Carrier for the sprung, swivelling drive unit of a low tug. Origin: swivel axis and ground; y runs rearward, and left is −x.

- Four welded ledges, undersides at z 204, M8 threads at x ±157, y −100 and 92. The unit goes in from below, between walls at x ±172 and bulkheads at y −212 and 199. At z 274 to 277 the walls' flanges reach in to x ±139.
- Two cross pins, 16 mm: suspension arms at y −186, z 174 (1,130 N lengthwise), ties at y −150, z 242 (810 N the other way).
- Two springs push up at x ±42, y 83, up to 160 N each, on M5 seats.
- Lift bracket: M5 at x 108, y 140 and 180. Hand-lift bush, 16 mm seat, left side only, y 150, z 220. The bracket for its second bush, in line with it, is welded under the top at x −112 to −77, y 124 to 182.
- Deck covers rest at z 277: M4 at x ±90, y 0 and ±98, and at x ±113, y ±95. The cables over the swivel must be reachable from above.
- Wheels sweep a 162 mm radius up to z 165.

300 a year.

All loads meet in one folded hat of 4 mm S235: a flat top at z 277 under the covers, sides at x ±134, and four wings at z 204 that bolt up under the ledges. It needs no press tools.

In front, each side runs down as a cheek to z 156 to hold the arms' pin. There it lies over 200 mm from the swivel axis, outside the wheels' sweep. Each cheek bears half of 1,130 N: 565/(16 × 4) = 9 MPa.

On the left the side also reaches lower around y 150, for metal under the hand lift's bush. Spring and bracket screws are countersunk, since covers lie on top, and the covers' M4 threads are cut straight into the sheet. A window 160 × 218 mm opens the way to the cables; a smaller one lies at the rear. The pin seats are reamed after bending, and the hand lift's two bush seats in one pass once its bracket is welded on.

CAD program (CadQuery, mm):

```python
"""Top plate. A hat that hangs under the ledges by four wings; its cheeks reach down to the pivot in front of them."""

import cadquery as cq

wall_t = 3
heavy_t = 4
countersink = {4: (4.8, 9), 5: (5.8, 11.2)}  # hole and mouth for ISO 10642 heads


def grid(xs, ys):
    return [(x, y) for x in xs for y in ys]


def corners(x, y):
    return grid((-x, x), (-y, y))


deck_z = 280
frame_z = deck_z - wall_t
hatch_screws = grid((-90, 90), (-98, 0, 98))
middle_cover_screws = corners(113, 95)
pivot_d = 16
small_bush = (12, 16, 10, 22, 1.5)
unit_front = -208
unit_rear = 195
pivot_y = -186
pivot_z = 174
tie_ys = (-150, -40)
tie_z = 242
top_x, wing_x, wing_z, wing_length = 134, 170, 204, 60
wing_bolt_x = 157
wing_bolt_ys = (-100, 92)
spring_seats = grid((-42, 42), [83])
lift_y = 150
lift_z = 220
lift_bracket_screws = grid([108], (140, 180))
top_windows = (((-80, 80), (-178, 40)), ((-68, 68), (132, 178)))

cheek_end, cheek_foot = wing_bolt_ys[0] - wing_length / 2 - 1.5 * heavy_t, pivot_z - 18
lobe_y, relief_z = wing_bolt_ys[1] + wing_length / 2 + 1.5 * heavy_t, wing_z + 2 * heavy_t

# The hat
plate = (
    cq.Workplane("XY", origin=(0, unit_front, relief_z))
    .box(2 * top_x, unit_rear - unit_front, frame_z - relief_z, centered=(True, False, False))
    .edges("|Y and >Z")
    .fillet(2 * heavy_t)
    .faces("<Z or <Y or >Y")
    .shell(-heavy_t)
)

# The wings
for y in wing_bolt_ys:
    wing = (
        cq.Workplane("XZ", origin=(0, y, 0))
        .moveTo(wing_x, wing_z)
        .lineTo(top_x + heavy_t, wing_z)
        .tangentArcPoint((top_x, wing_z + heavy_t), relative=False)
        .lineTo(top_x, relief_z)
        .lineTo(top_x - heavy_t, relief_z)
        .lineTo(top_x - heavy_t, wing_z + heavy_t)
        .tangentArcPoint((top_x + heavy_t, wing_z - heavy_t), relative=False)
        .lineTo(wing_x, wing_z - heavy_t)
        .close()
        .extrude(wing_length / 2, both=True)
    )
    plate = plate.union(wing).union(wing.mirror("YZ"))

# The cheeks
cheek = (
    cq.Workplane("YZ", origin=(top_x, 0, 0))
    .polyline([
        (unit_front, relief_z),
        (unit_front, cheek_foot),
        (pivot_y + 22, cheek_foot),
        (cheek_end, wing_z - 15),
        (cheek_end, relief_z),
    ])
    .close()
    .extrude(-heavy_t)
)
plate = plate.union(cheek).union(cheek.mirror("YZ"))

# The lobe under the lift bush
lobe = cq.Workplane("XY", origin=(-top_x, lobe_y, wing_z)).box(
    heavy_t, 2 * (lift_y - lobe_y), relief_z - wing_z, centered=False
)
plate = plate.union(lobe)

# Holes through the sides
pivots = (
    cq.Workplane("YZ")
    .pushPoints([(pivot_y, pivot_z), (tie_ys[0], tie_z)])
    .circle(pivot_d / 2)
    .extrude(wing_x, both=True)
)
lift_hole = (
    cq.Workplane("YZ", origin=(-top_x, lift_y, lift_z))
    .circle(small_bush[1] / 2)
    .extrude(heavy_t, both=True)
)
plate = plate.cut(pivots).cut(lift_hole)

# Windows in the top
for (x0, x1), (y0, y1) in top_windows:
    window = (
        cq.Workplane("XY", origin=(x0, y0, frame_z - heavy_t))
        .box(x1 - x0, y1 - y0, heavy_t, centered=False)
        .edges("|Z")
        .fillet(15)
    )
    plate = plate.cut(window)

# Bolt and screw holes from above
hole_d, mouth_d = countersink[5]
result = (
    plate.copyWorkplane(cq.Workplane("XY", origin=(0, 0, frame_z)))
    .pushPoints(grid((-wing_bolt_x, wing_bolt_x), wing_bolt_ys))
    .hole(10)
    .pushPoints(hatch_screws + middle_cover_screws)
    .hole(4)
    .pushPoints(spring_seats + lift_bracket_screws)
    .cskHole(hole_d, mouth_d, 90)
)
```
